Each of a transformer's three coils has a copper foil winding, 370 mm high, whose inner end must be led up to a common neutral bar. It carries 223 A under hot oil; 900 risers a year.

Heights are from the coil's middle, distances outward from the foil's inner face. The connection lies along that inner face, in an oil duct 6 mm deep, between spacers 51 mm apart. The coil ends at 200 mm. From 235 mm upward a steel frame with its insulation occupies everything out to 4 mm. The neutral bar is 25 mm high; its near face is 42 mm out, and an M10 bolt at 340 mm clamps the riser to it. The current should enter the foil evenly over its height.

The duct limits the thickness: a 5 mm bar fits its 6 mm depth. At 25 mm wide it matches the neutral bar and leaves oil on both sides of it between the spacers. The section of 125 mm² carries 223 A at 1.8 A/mm², or 3.2 A/mm² across the bolt hole.

I run the bar down the full 370 mm of the foil and weld it there, so current needn't crowd into one corner. Above the coil it must pass outside the frame, and only the space from 200 to 235 mm is free for that. The bar steps out by 42 mm with its centre at 218 mm, about 15 mm clear of coil and frame alike, then rises flush with the neutral bar's face. An 11 mm hole at 340 mm takes the bolt.

It is laser cut from ETP copper sheet and bent twice. Left bare, it welds cleanly, and oil protects it.

The part in OpenSCAD (millimetres):

```openscad
// Neutral riser. z = 0 is the coil's middle. y runs outward from the middle of the bar's thickness in the duct,
// so the foil's inner face lies at y = 2.5.

$fn = 96;

CLEAR_M10 = 11;
SKID_Z = 660;
CHANNEL_H = 55;
WALL_T = 4;
FLOOR_Z = SKID_Z + CHANNEL_H;
CORE_BUILD = 70;
WINDOW_H = 430;
PAD_T = 3;
FRAME_T = 4;
FRAME_Z = FLOOR_Z + WALL_T;
CORE_Z = FRAME_Z + FRAME_T + PAD_T;
MID_Z = CORE_Z + 2 * CORE_BUILD + WINDOW_H / 2;
COIL_H = 400;
LV_H = 370;
FRAME_H = 752;
FRAME_TOP = FRAME_Z + FRAME_H;
BAR_W = 25;
BAR_T = 5;
RISER_JOG = 42;
JOG_UP = 18;
NEUTRAL_Z = FRAME_TOP - 50;
eps = 0.1;

function unit(v) = v / norm(v);
function left_of(w) = [-w.y, w.x];
function turned(v, a) = [v.x * cos(a) - v.y * sin(a), v.x * sin(a) + v.y * cos(a)];

// The arc round corner b of the line a-b-c, offset to the left by d; r is the bend radius of the centre line.
function bend(a, b, c, r, d) =
    let (
        w = unit(b - a),
        v = unit(c - b),
        angle = atan2(cross(w, v), w * v),
        way = sign(angle),
        centre = b - w * r * tan(abs(angle) / 2) + left_of(w) * way * r,
        steps = ceil($fn * abs(angle) / 360)
    )
    [for (i = [0 : steps]) centre - turned(left_of(w), angle * i / steps) * (way * r - d)];

// One face of the sheet, offset to the left of the centre line by d.
function face(points, r, d) =
    let (n = len(points))
    [
        points[0] + left_of(unit(points[1] - points[0])) * d,
        for (k = [1 : n - 2]) each bend(points[k - 1], points[k], points[k + 1], r, d),
        points[n - 1] + left_of(unit(points[n - 1] - points[n - 2])) * d
    ];

// The section of a sheet that is folded along a centre line; the inner radius is one thickness.
module folded(points, t) {
    right = face(points, 1.5 * t, -t / 2);
    left = face(points, 1.5 * t, t / 2);
    polygon(concat(right, [for (i = [len(left) - 1 : -1 : 0]) left[i]]));
}

// Runs the whole height of the foil, and steps out round the steel frame.
module riser(top) {
    jog = COIL_H / 2 + JOG_UP;
    rotate([90, 0, 90])
        linear_extrude(BAR_W, center = true)
            folded([[0, -LV_H / 2], [0, jog], [RISER_JOG, jog], [RISER_JOG, top - MID_Z]], BAR_T);
}

difference() {
    riser(NEUTRAL_Z + BAR_W / 2);
    translate([0, RISER_JOG, NEUTRAL_Z - MID_Z])
        rotate([90, 0, 0])
            cylinder(d = CLEAR_M10, h = BAR_T + 2 * eps, center = true);
}
```
